Three switch blades, one per phase at 240 V, must turn together. Design the upright bar that joins them. Heights are from the top face of the bracket on which the bar stands.

The blades are 6.35 mm copper, centred at 56, 176 and 296 mm. A crank, 10 mm thick, drives the bar from just under a shelf whose underside is at 371 mm. The holes in blades and crank will be cut to your section. The crank goes on first; the bar is then pushed down through the blades from above.

A fixed spigot, 11.9 mm in diameter, reaches 19 mm down from the shelf. At the foot, a 12 mm grooved pin, 24 long, turns in the bracket and stands 8 mm out of the bar.

Live contacts come within 23 mm of the axis. Torque is up to 40 N m, with a jolt at each end of a 38-degree swing. Phases need 32 mm over surfaces. 1,500 a year.

A steel bar would need an insulating sleeve at every blade. Glass-epoxy laminate (G10) insulates by itself, with over 110 mm of surface between blades.

A square section carries torque without keys. Its corners may sweep no more than 23 mm: a 30 mm square sweeps 21.2 mm, while 33 mm would touch the contacts. At the drilled top end, 40 N m gives about 9 MPa in shear, which leaves room for the jolts.

The stock is already square, so the bar is sawn to 370.3 mm, 0.7 mm short of the shelf. One face is milled back 3 mm over the top 10 mm. The crank drops over this smaller end and rests on the step. The step alone does not fix which way round it goes: a plain 30 x 27 mm end also takes the crank half a turn out, 3 mm off the axis, or upside down. So one corner of this end has a 6 mm bevel over the same 10 mm, and the crank's hole is cut to match. Any other way round, a full corner of the bar meets the bevel in the hole, and the crank does not go on. The lower edges have a 2 mm chamfer to lead the bar through three blades in turn.

Both ends are drilled 22 mm deep: 12.1 mm at the top to run on the spigot, and 12 mm at the foot to grip the pin.

CAD program (OpenSCAD, mm):

```openscad
// Crossbar. Heights here start at the underside of the switch's box: the top face of the foot's bracket is at FOOT_Z, 62.

$fn = 96;

MIDDLE = 238;                                   // level of the middle blade
FOOT_PIN = 12;
SHELF_Z = 438;
SHELF_T = 5;
CRANK_T = 10;
CRANK_STEP = 3;
CRANK_BEVEL = 6;
BASE_HALF = 175;
CROSSBAR = 30;
CROSSBAR_BORE = 22;
CROSSBAR_LEAD = 2;
eps = 0.01;

FOOT_Z = MIDDLE - BASE_HALF - 1;
CRANK_Z = SHELF_Z - SHELF_T - 0.7 - CRANK_T;

half = CROSSBAR / 2;
top = CRANK_Z + CRANK_T;

// A box between two x, two y and two z.
module block(xs, ys, zs) {
    translate([xs[0], ys[0], zs[0]])
        cube([xs[1] - xs[0], ys[1] - ys[0], zs[1] - zs[0]]);
}

module bar() {
    lead = half - CROSSBAR_LEAD;

    difference() {
        // leads it through the blades
        hull() {
            block([-half, half], [-half, half], [FOOT_Z + CROSSBAR_LEAD, top]);
            block([-lead, lead], [-lead, lead], [FOOT_Z, top]);
        }

        // the crank sits on this step
        block([-half - eps, half + eps], [half - CRANK_STEP, half + eps], [CRANK_Z, top + eps]);

        // one bevelled corner, so that the crank goes on only one way round
        translate([0, 0, CRANK_Z])
            linear_extrude(height = CRANK_T + eps)
                polygon([[half + eps, CRANK_BEVEL - half + eps], [half - CRANK_BEVEL - eps, -half - eps], [half + eps, -half - eps]]);

        translate([0, 0, top - CROSSBAR_BORE])
            cylinder(d = FOOT_PIN + 0.1, h = CROSSBAR_BORE + eps);
        translate([0, 0, FOOT_Z - eps])
            cylinder(d = FOOT_PIN, h = CROSSBAR_BORE + eps);
    }
}

bar();
```
